Ten a year are needed of the part that carries the front axle's two wheel brackets under a model truck. From the point where the axle line crosses the middle plane (x forward, z up), the rails' inner faces lie at y = ±40 mm, with rivet holes at z = 37 and x = -37, 58 and 107; each bracket has a 22 mm spigot on the axle line and M4 bolts at x = ±19, z = 1 and 16. Between the brackets turn a sprocket and chain of 25.2 mm radius, over a 3 mm guide strip riveted at x = -35, y = 14, and a tray 71.4 mm wide hangs above z = 30; steering rods sweep everything behind x = -65, the rails end at x = 184, and nothing may hang below z = -43. Each wheel, 152 mm from the middle, may be pushed lengthwise with 50 N.

The part has to hold two brackets in line and leave its inside free. One folded sheet does both. It is 2 mm 5052-H32, which bends well at a 2 mm inside radius, laser cut and 190 mm long.

The walls stand against the rails, 76 mm apart inside, which clears the tray. Their lower parts lean in by 15 degrees to a floor whose top is at z = -29. That leaves 0.8 mm between the guide strip and the chain's outer radius.

A 50 N push at the wheel acts 112 mm outside the wall and twists the bracket with 5.6 Nm. Bolt rows 38 mm apart turn this into 147 N a row, which the sheet takes easily.

The spigot holes reach below the crease at z = -6. They are therefore reamed after bending, in one pass through both walls, which also puts the two brackets in line.

CAD program (CadQuery, mm):

```python
"""Front belly. The origin lies in the middle plane, 382 mm behind the front axle line and 103 mm below it."""

from math import radians, tan
import cadquery as cq

HUB_Z = 103
PAIR = 222  # 35 pitches, less the slack of the chain
AXLE_X = {1: 160 + PAIR, 2: 160}
FRAME_Y = 55
RAIL_W = 15
RAIL_IN = FRAME_Y - RAIL_W
BELLY_T, BELLY_TOP, BELLY_CREASE, BELLY_UNDER, BELLY_LEAN = 2, 146, 97, 72, 15
BELLY_X = (322, 512)
RIVET_Z, BELLY_RIVETS = 140, (345, 440, 489)
CLEAR = {4: 4.5}
RIVET_HOLE = 3.1
LEAD_IN = 0.3
BRACKET_BOLTS = [(x, z) for x in (-19, 19) for z in (1, 16)]
SPIGOT_D = 22
SLIDE_RIVET = (AXLE_X[2] + 187, 14)

BELLY_FOOT = RAIL_IN - BELLY_T / 2 - (BELLY_CREASE - BELLY_UNDER - BELLY_T / 2) * tan(radians(BELLY_LEAN))


def both_sides(points):
    """Half an outline and its mirror image."""
    return points + [(-y, z) for y, z in reversed(points)]


def trough(d):
    """The solid trough whose skin lies d outside the middle of the sheet."""
    half = [
        (BELLY_T / 2 - RAIL_IN - d, BELLY_TOP),
        (BELLY_T / 2 - RAIL_IN - d, BELLY_CREASE - d * tan(radians(BELLY_LEAN / 2))),
        (-BELLY_FOOT - d * tan(radians((90 - BELLY_LEAN) / 2)), BELLY_UNDER + BELLY_T / 2 - d),
    ]
    return (
        cq.Workplane("YZ", origin=(BELLY_X[0], 0, 0))
        .polyline(both_sides(half))
        .close()
        .extrude(BELLY_X[1] - BELLY_X[0])
        .edges("|X and (not >Z)")
        .fillet(1.5 * BELLY_T + d)
    )


# the bends have one thickness of inside radius
belly = trough(BELLY_T / 2).cut(trough(-BELLY_T / 2))

rivets = (
    cq.Workplane("XZ")
    .pushPoints([(x, RIVET_Z) for x in BELLY_RIVETS])
    .circle(RIVET_HOLE / 2)
    .extrude(RAIL_IN + 1, both=True)
)
bolts = (
    cq.Workplane("XZ")
    .pushPoints([(AXLE_X[1] + u, HUB_Z + v) for u, v in BRACKET_BOLTS])
    .circle(CLEAR[4] / 2)
    .extrude(RAIL_IN + 1, both=True)
)

# the reamed spigot holes, with a lead-in from outside
r = SPIGOT_D / 2
spigots = (
    cq.Workplane("XY", origin=(AXLE_X[1], 0, HUB_Z))
    .polyline([
        (0, -RAIL_IN),
        (r + LEAD_IN, -RAIL_IN),
        (r, LEAD_IN - RAIL_IN),
        (r, RAIL_IN - LEAD_IN),
        (r + LEAD_IN, RAIL_IN),
        (0, RAIL_IN),
    ])
    .close()
    .revolve(360, (0, 0, 0), (0, 1, 0))
)

slide_rivet = (
    cq.Workplane("XY", origin=(0, 0, BELLY_UNDER))
    .center(*SLIDE_RIVET)
    .circle(RIVET_HOLE / 2)
    .extrude(BELLY_T + 1)
)

result = belly.cut(rivets).cut(bolts).cut(spigots).cut(slide_rivet)
```
